Background: an actuator's push rod runs beside a nozzle and must move a sliding sleeve with it. This part ties the rod to the sleeve. Distances are radial, from the nozzle's axis.

- Sleeve: aluminium, with a flat round seat of 14 diameter at 57.5 and an M6 thread through the seat's middle. Its wall goes down to 48.1, where it slides on the barrel; nothing may stick through.
- Rod: its axis lies at 77.3, parallel to the nozzle's. Its end has two flats 9 apart, the inner one at 72.8, and a 5.3 cross hole.
- Force along the rod: 270 N rated, 510 N peak, both ways, over a 30 mm stroke.
- The rod must come off without disturbing the sleeve.
- Wet, outdoors; 300 a year.

The post is a short strut in bending, screwed at both ends. It is turned from stainless hexagon bar, 11.1 across flats, so a spanner can tighten it with no milling. Its corners fit inside the 14 seat.

The body is 15.3 long, which fills the space from seat to rod. The M6 foot is 8.8 long and ends 0.6 short of the sliding bore. A relief behind the thread lets the shoulder seat fully. The head has an M5 thread 8.5 deep, for a screw through the rod; undoing it frees the rod alone.

At peak the moment at the seat is 510 × 19.8 = 10 N m. The thread alone must not bend, so the shoulder has to stay pressed down. Round the M6 hole it bears on 79 mm², with a second moment of 850 mm⁴ and its corners 6.4 from the centre. That takes 10 100 × 79 × 6.4 / 850 = 6.0 kN of clamping, or 360 MPa in the 4.6 relief.

Brass bar, which is easier to turn, cannot give that: it yields at about 300 MPa, so the shoulder would lift at peak. The post is therefore of stainless steel 17-4 PH, aged to H1025 (yield 1000 MPa). It has to be tightened to 12 N m, which gives about 12 / (0.2 × 0.006) = 10 kN, or 600 MPa in the relief. A torque wrench scatters by about a quarter. The least, 7.5 kN, leaves 1.5 kN for settling; the most, 12.5 kN, puts 750 MPa in the relief, or about 930 MPa with the twist of tightening. The sleeve's thread holds that too: 6.5 of M6 shears over about 79 mm², which makes 160 MPa, and the sleeve's 6061-T6 stands about 205 MPa. Both threads get medium thread locker, which keeps water from between steel and aluminium, and a stainless screw from seizing in the head.

The part in FreeCAD (millimetres):

```python
"""Drive post, stainless steel 17-4 PH aged to H1025, tightened to 12 N m. z runs outward from the sleeve's seat, which lies 57.5 from the nozzle's axis."""

import math
import FreeCAD as App
import Part
from FreeCAD import Vector

POST_M = 6
PITCH = {5: 0.8}


def polar(r, angle, *z):
    return (r * math.cos(math.radians(angle)), r * math.sin(math.radians(angle)), *z)


GEAR_TEETH, CASE_LEAN, MOTOR_AT = 18, 206, (0, 86)  # these place the rod's axis, seen along the nozzle: two steps of 18 from the actuator's motor, at 206 degrees
SCREW_AT = Vector(*MOTOR_AT, 0) + Vector(*polar(2 * GEAR_TEETH, CASE_LEAN, 0))
SCREW_R = SCREW_AT.Length
POST_FOOT = 57.5
POST_AF = 11.112
ROD_FLAT = 4.5
POST_H = SCREW_R - ROD_FLAT - POST_FOOT
POST_OUT = [(2.3, -8.8), (POST_M / 2, -8.1), (POST_M / 2, 0), (6.5, 0), (6.5, POST_H - 0.7), (5.3, POST_H)]
POST_RELIEF, POST_TAP = (2.3, -1.6, 0), (5, 8.5)


def turned(points):
    """Revolves a closed outline of (r, z) points about the z axis."""
    outline = [Vector(r, 0, z) for r, z in points]
    face = Part.Face(Part.makePolygon([*outline, outline[0]]))
    return face.revolve(Vector(0, 0, 0), Vector(0, 0, 1), 360)


def hexagon(af, z0, z1):
    r = af / 2 / math.cos(math.radians(30))
    corners = [Vector(*polar(r, 60 * n, z0)) for n in range(6)]
    return Part.Face(Part.makePolygon([*corners, corners[0]])).extrude(Vector(0, 0, z1 - z0))


def groove(r, z0, z1, depth=6):
    """A square groove to radius r, cut from outside."""
    return turned([(r, z0), (r + depth, z0), (r + depth, z1), (r, z1)])


def tapped(z, m, thread):
    """A tapped hole down the axis from height z, with its drill point."""
    pitch = PITCH[m]
    r, depth = round(m - pitch + 0.01, 1) / 2, thread + 2 * pitch
    return turned([
        (0, z + 1),
        (m / 2, z + 1),
        (m / 2, z - thread),
        (r, z - thread),
        (r, z - depth),
        (0, z - depth - 0.6 * r),
    ])


post = turned([*POST_OUT, (0, POST_H), (0, POST_OUT[0][1])])
post = post.common(hexagon(POST_AF, -10, POST_H + 1))
post = post.cut(groove(*POST_RELIEF))
post = post.cut(tapped(POST_H, *POST_TAP))

result = post
Part.show(result)
```
